Rear half of a toy robot's right upper arm, hanging.

Datum: shoulder axis at the torso's side, on the arm's split plane; (outward, up).

- The axis drops 11° outward. Torso wall: 2 thick, 16.3 bore.
- Detent ring, 6 to 10 inside: bore 15.92, flat 6.8 from the axis, 40° behind the top.
- Torso stops, 1 to 5.5 inside: one 31° in front of the top, radius 12 to 15.5; one at the bottom, 11.6 to 14.6. Swing: 31° back, 131° forward.
- Front half: 5.2 posts at (10.8, 11.6), ending 4 before the split, and (24, −21.5), ending 2.5 behind it; 2.6 screws from the rear.
- Elbow: 6 pivot at (29.9, −37), across the arm; link 7 thick, hub radius 8. With the arm straight, the link's heel, 5 above the pivot and reaching 8.4 behind it, stops against this half. Cheeks with 14.8 recesses, tapered 14°, start 5.4 either side.
- Trim band, 40 across, at (17.6, −8), dropping 30°; 2.7 peg at (17.2, −7.8).
- 2.9 N m at the shoulder stops, 1.75 N m at the elbow.

Splitting the arm along its length lets journal, shoulder cap, limb and fork come out of one straight-pull ABS tool, with walls of 1.6 mm.

The journal is 16 mm across with an 11 mm hollow. A 20 mm collar behind the torso's wall keeps the arm from being pulled out, and the flat beyond it keys the detent ring. A lug on the collar reaches from the top to 49° behind it. Swinging forward by 131° brings it to the lower stop; swinging back by 31° brings it to the upper one. At the lower stop 2,900/13.1 = 221 N acts on a root of about 8.6 × 3.5 mm: 7 MPa in shear, 16 in bending.

The fork leaves 7.2 mm for the link between tines 1.8 mm thick. Tapered half-bosses outside the tines lie in the cheeks' recesses with 0.05 mm free all round, so the cheeks keep both arm halves together at the elbow, but don't squeeze them.

Both screw wells open at the back, and sockets centre the front half's posts. The limb's top is cut back to pass under the trim band, whose peg has a 2.95 mm hole.

The part in CadQuery (millimetres):

```python
"""Right arm rear, drawn as the left one and mirrored at the end.

The origin is the robot's: the brief's datum lies at (-48.6, 0, 173), outward is -x, the front -y and up +z.
"""

import math
import cadquery as cq

WALL = 2
THIN = 1.6  # wall of the small mouldings
DRAFT = 1
RIB_DRAFT = 0.75
SHUT_OFF = 3
SCREW = (2.6, 8)
SCREW_HOLE, WELL_D, WELL_FLOOR, SOCKET = 2.9, 5.5, 1.2, 1.2  # a well's socket takes the end of the post in the other shell
SHOULDER = (48.6, 173)
SHOULDER_DROP = 11
SHOULDER_RANGE = (-31, 131)
JOURNAL_D = 16
JOURNAL_FLAT = 6.8
DETENT_AT = (6, 10)
LUG_R = 15.5
CAP_PROFILE = [(-0.2, 21), (2, 23.6), (5.5, 24.3), (11, 23.2), (16, 19.8), (20, 13)]
CAP_FACE, CAP_SLANT = (61.7, 167.2), 23
BAND_AT, BAND_SLANT = (66.2, 165), 30
ARM_SECTIONS = [(56.5, 187.5, 11.6, 15.4), (83.2, 130.5, 9, 9.2)]  # x, z, half sizes across and from front to back
ARM_SCREWS = [(59.4, 184.6, -4), (72.6, 151.5, 2.5)]  # x, z, y of the post's end
ELBOW = (78.5, 136)
LINK_HALF = 3.5
LINK_R = 8
STEM_HALF = 5
FORK = 5.4
PIVOT_D = 6
FORK_BOSS, CHEEK_BORE, CHEEK_DRAFT = 2.4, 14.8, 14  # the cheeks close round bosses on the fork, and hold its halves together
CHEEK_TOP = 8.6
BAND_PEG = (65.8, 165.2, 2.8)  # x, z, diameter
FRONT = cq.Plane.named("XZ")  # u = x, v = z, height toward -y


def sin(degrees):
    return math.sin(math.radians(degrees))


def cos(degrees):
    return math.cos(math.radians(degrees))


def tan(degrees):
    return math.tan(math.radians(degrees))


def prism(at, u0, u1, v0, v1, start, end, draft=0):
    """A rectangle at height start over the plane, drawn to end; it narrows on the way by the draft."""
    width, depth, length = abs(u1 - u0), abs(v1 - v0), end - start
    base = cq.Workplane(at).workplane(offset=start).center((u0 + u1) / 2, (v0 + v1) / 2).rect(width, depth)
    if not draft:
        return base.extrude(length)
    inset = 2 * length * tan(draft)
    return base.workplane(offset=length).rect(width - inset, depth - inset).loft(ruled=True)


def peg(at, u, v, start, end, d, draft=0):
    """A round of diameter d at height start over the plane, drawn to end; it narrows on the way by the draft."""
    base, way, length = at.toWorldCoords((u, v, start)), at.zDir * math.copysign(1, end - start), abs(end - start)
    if draft:
        return cq.Workplane(obj=cq.Solid.makeCone(d / 2, d / 2 - length * tan(draft), length, base, way))
    return cq.Workplane(obj=cq.Solid.makeCylinder(d / 2, length, base, way))


def behind(shape, origin, normal):
    """The shape without what lies beyond a plane."""
    return shape.cut(cq.Workplane(obj=cq.Solid.makeCylinder(200, 150, origin, normal)))


def drum(at, start, end, d):
    """A round along the plane's u for a piece that is split along its axis: its ends lean in with the height, for draft."""
    side = cq.Plane(at.origin, at.yDir, at.xDir)
    return peg(side, 0, 0, start - 1, end + 1, d).intersect(prism(at, start - 0.02, end + 0.02, -d, d, -1.5, d, RIB_DRAFT))


def spun(at, profile, inset=0):
    """A smooth solid about the plane's u through (u, radius)."""
    if inset:
        curve = cq.Edge.makeSpline([cq.Vector(x, r, 0) for x, r in profile])
        profile = []
        for k in range(16):
            spot, way = curve.positionAt(k / 15), curve.tangentAt(k / 15)
            profile.append((spot.x + way.y * inset, spot.y - way.x * inset))
    return (
        cq.Workplane(at)
        .moveTo(profile[0][0], 0)
        .lineTo(*profile[0])
        .spline(profile[1:], includeCurrent=True)
        .lineTo(profile[-1][0], 0)
        .close()
        .revolve(360, (0, 0, 0), (1, 0, 0))
    )


def tube(at, u, v, tip, far):
    """The wall of a screw's well."""
    return peg(at, u, v, tip, far, WELL_D + 2.2, -RIB_DRAFT)


def well(at, u, v, joint, far):
    """The way in for the screw's head, the hole for its shank, and the socket for the post."""
    return [
        peg(at, u, v, joint - WELL_FLOOR, far, WELL_D, -RIB_DRAFT),
        peg(at, u, v, joint - WELL_FLOOR, joint, SCREW_HOLE),
        peg(at, u, v, joint, joint + SOCKET, 2 * SCREW[0] + 0.3),
    ]


def shoulder_plane(way):
    """On the seam through the left shoulder: u along its axis, the height toward the front (way -1) or the back (1)."""
    return cq.Plane((SHOULDER[0], 0, SHOULDER[1]), (cos(SHOULDER_DROP), 0, -sin(SHOULDER_DROP)), (0, way, 0))


AXIS = shoulder_plane(1)
SHOULDER_SIDE = cq.Plane(AXIS.origin, (0, 1, 0), AXIS.xDir)  # u = y, v up, height outward
ELBOW_PLANE = cq.Plane((ELBOW[0], 0, ELBOW[1]), (0, 1, 0), (1, 0, 0))
FORK_PLANE = cq.Plane((ELBOW[0], 0, ELBOW[1]), (1, 0, 0), (0, 1, 0))
BAND = cq.Plane((BAND_AT[0], 0, BAND_AT[1]), (0, 1, 0), (cos(BAND_SLANT), 0, -sin(BAND_SLANT)))
ARM_WAY = cq.Vector(ARM_SECTIONS[1][0] - ARM_SECTIONS[0][0], 0, ARM_SECTIONS[1][1] - ARM_SECTIONS[0][1])
FLAT_TURN = 40  # where the journal's flat lies, from the top by way of the back
FORK_GAP = LINK_HALF + 0.1
FORK_R = LINK_R + 0.2
LUG_TURN = 180 - SHOULDER_RANGE[1]  # the stop's lug reaches from the top to there


def cap_plane(way=0, inset=0):
    """The slanted face on which the band lies."""
    normal = cq.Vector(cos(CAP_SLANT), way * tan(SHUT_OFF), -sin(CAP_SLANT))
    return cq.Vector(CAP_FACE[0], 0, CAP_FACE[1]) - normal * inset, normal


def limb(inset):
    """The upper arm below the cap; its top is cut back to pass under the band."""
    (x, z, wide, deep), (_, _, end_wide, end_deep) = ARM_SECTIONS
    form = (
        cq.Workplane(cq.Plane((x, 0, z), (0, 1, 0), ARM_WAY))
        .ellipse(deep - inset, wide - inset)
        .workplane(offset=ARM_WAY.Length)
        .ellipse(end_deep - inset, end_wide - inset)
        .loft(ruled=True)
    )
    over = peg(BAND, 0, 0, -30, 4, 90).intersect(prism(BAND, -40, 40, 0, 50, -40, 40))
    return form.cut(over.cut(peg(BAND, 0, -8, -31, 5, 2 * (21 - inset))))


def arm_form(inset):
    cap = behind(
        spun(shoulder_plane(-1), CAP_PROFILE, inset),
        AXIS.origin + AXIS.xDir * (0.2 + inset),
        AXIS.zDir * tan(RIB_DRAFT) - AXIS.xDir,
    )
    origin, normal = cap_plane(0, 3)
    arm = behind(limb(inset), origin, normal * -1)
    return behind(cap, *cap_plane(1, inset)).union(arm)


def across(x0, x1, z0, z1, draft):
    """A block about the elbow, from just before the seam to the back."""
    return prism(FORK_PLANE, x0, x1, -z0, -z1, -1, 20, draft)


def upper_arm(fittings):
    """The shoulder's cap and journal, the limb, and the fork of the elbow."""
    near, far = DETENT_AT
    room = arm_form(THIN).cut(across(-20, 20, -20, CHEEK_TOP + THIN, -DRAFT))
    for fitting in fittings:
        room = room.cut(fitting)
    room = (
        room.union(drum(AXIS, -far - 1, 4, JOURNAL_D - 5))
        .union(
            drum(FORK_PLANE, -FORK_GAP - 0.25, FORK_GAP + 0.25, 2 * LINK_R + 0.7)
            .cut(across(-20, 20, -20, STEM_HALF - 0.8, -DRAFT))
        )
        .union(
            across(-LINK_HALF + 0.6, LINK_HALF - 0.6, 0, CHEEK_TOP + 3, DRAFT)
            .intersect(peg(ELBOW_PLANE, 0, CHEEK_TOP, -5, 5, 13))
        )
    )

    part = (
        arm_form(0)
        .cut(across(-20, 20, -20, STEM_HALF - 0.13, -DRAFT))
        .cut(across(FORK, 20, 0, CHEEK_TOP + 0.05, -RIB_DRAFT))
        .cut(across(-20, -FORK, 0, CHEEK_TOP + 0.05, -RIB_DRAFT))
    )
    eye = (
        cq.Workplane(ELBOW_PLANE)
        .moveTo(-FORK_R, STEM_HALF + 1)
        .lineTo(-FORK_R, -0.02)
        .tangentArcPoint((-0.02, -FORK_R), relative=False)
        .lineTo(0.02, -FORK_R)
        .tangentArcPoint((FORK_R, -0.02), relative=False)
        .lineTo(FORK_R, STEM_HALF + 1)
        .close()
        .extrude(FORK, both=True)
    )
    boss_end = FORK + FORK_BOSS - 0.15
    for side in (1, -1):
        boss = peg(ELBOW_PLANE, 0, 0, side * (FORK - 0.5), side * (FORK + FORK_BOSS - 0.1), CHEEK_BORE + 0.15, CHEEK_DRAFT)
        part = part.union(eye.intersect(across(side * FORK_GAP, side * (FORK - 0.02), -20, 20, RIB_DRAFT)))
        part = part.union(boss.intersect(across(-boss_end, boss_end, -20, 20, RIB_DRAFT)))
    return (
        part.union(drum(AXIS, -far, 1, JOURNAL_D))
        .union(drum(AXIS, 0.1 - near, -WALL - 0.4, JOURNAL_D + 4))
        .cut(room)
        .cut(peg(ELBOW_PLANE, 0, 0, -9, 9, PIVOT_D + 0.15))
        .cut(peg(FRONT, 70, 165, 0, 30, 120))
        .cut(peg(FRONT, *BAND_PEG[:2], -8, -16, BAND_PEG[2] + 0.15))
    )


def make_left_arm_rear():
    up = SHOULDER_SIDE.yDir
    flat_plane = cq.Plane(AXIS.origin, AXIS.xDir, up * cos(FLAT_TURN) + cq.Vector(0, sin(FLAT_TURN), 0))
    flat = prism(flat_plane, -DETENT_AT[1] - 1, -DETENT_AT[0], -8, 8, JOURNAL_FLAT, 10)
    sector = (
        cq.Workplane(SHOULDER_SIDE)
        .polyline([(0, 0), (30 * sin(LUG_TURN), 30 * cos(LUG_TURN)), (0, 30)])
        .close()
        .extrude(-9)
    )
    lug = drum(AXIS, 0.1 - DETENT_AT[0], -WALL - 0.4, 2 * LUG_R).intersect(sector)
    tubes = [tube(FRONT, x, z, SOCKET - y, -25) for x, z, y in ARM_SCREWS]
    x, z, y = ARM_SCREWS[0]
    part = (
        upper_arm(tubes)
        .union(tube(FRONT, x, z, SOCKET - y, 0))
        .union(lug.cut(peg(SHOULDER_SIDE, 0, 0, -9, 0, JOURNAL_D + 1)))
        .cut(flat)
    )
    for x, z, y in ARM_SCREWS:
        for cut in well(FRONT, x, z, -y, -25):
            part = part.cut(cut)
    return part


result = make_left_arm_rear().mirror("YZ")
```
